We need a plain bearing for the shafts of a small toy gearbox, eight in each product, so 240,000 a year.

It runs on two kinds of steel shaft: a round one of 3.5 mm and a hexagon 3 mm across flats, which is 3.46 over its corners. The hexagon turns at about 60 rpm. Beside two of the eight bearings, a plastic gear with a 6 mm boss turns at about 1,650 rpm and is pushed against the bearing by its teeth.

The bearing goes into a plastic boss 6.8 mm across, in a seat about 2 mm deep that we'll mould to suit your outside diameter. The gear's face runs 0.45 mm above the boss. A stalled drive can press the hexagon on one bearing with about 45 N. There is grease, but no seal. A child drops it in by hand, and the gears stand in front of it afterwards.

A bore of 3.6 mm suits both shafts, with 0.1 mm of play on the round one and a little more over the hexagon's corners. One bearing then serves all eight places.

I choose brass, because a hexagon's corners would scrape so short a plastic bore. At this quantity it is headed: a slug is flanged and cupped, and the web is pierced out. That calls for an even, thin wall, so the outside is 4.4 mm and the wall 0.4.

The flange is 5.8 mm across and 0.4 thick. It stops the bearing at the right depth and gives the gear a metal face to run on, still just below the gear's plane. The barrel goes 1.9 mm deep. With the flange it bears over 2.3 mm, so 45 N from the hexagon is 45 / (3.46 × 2.3) = 5.7 MPa on average. It is more under a corner, but a stalled shaft doesn't turn. The far edge is tapered to find its seat. It needs no press fit, since the gears keep it in.

The model, in CadQuery:

```python
"""Eyelet. z = 0 is the face of the plastic boss, and z runs down into the seat."""

import cadquery as cq

EYELET_D, EYELET_BORE, EYELET_L, EYELET_RIM, EYELET_T = 4.4, 3.6, 1.9, 5.8, 0.4

EYELET_PROFILE = [
    (EYELET_BORE / 2, -EYELET_T),
    (EYELET_RIM / 2, -EYELET_T),
    (EYELET_RIM / 2, 0),
    (EYELET_D / 2, 0),
    (EYELET_D / 2, EYELET_L - 0.15),
    (EYELET_D / 2 - 0.1, EYELET_L),
    (EYELET_BORE / 2, EYELET_L),
]

eyelet = cq.Workplane("XZ").polyline(EYELET_PROFILE).close().revolve(360, (0, 0, 0), (0, 1, 0))

result = eyelet
```
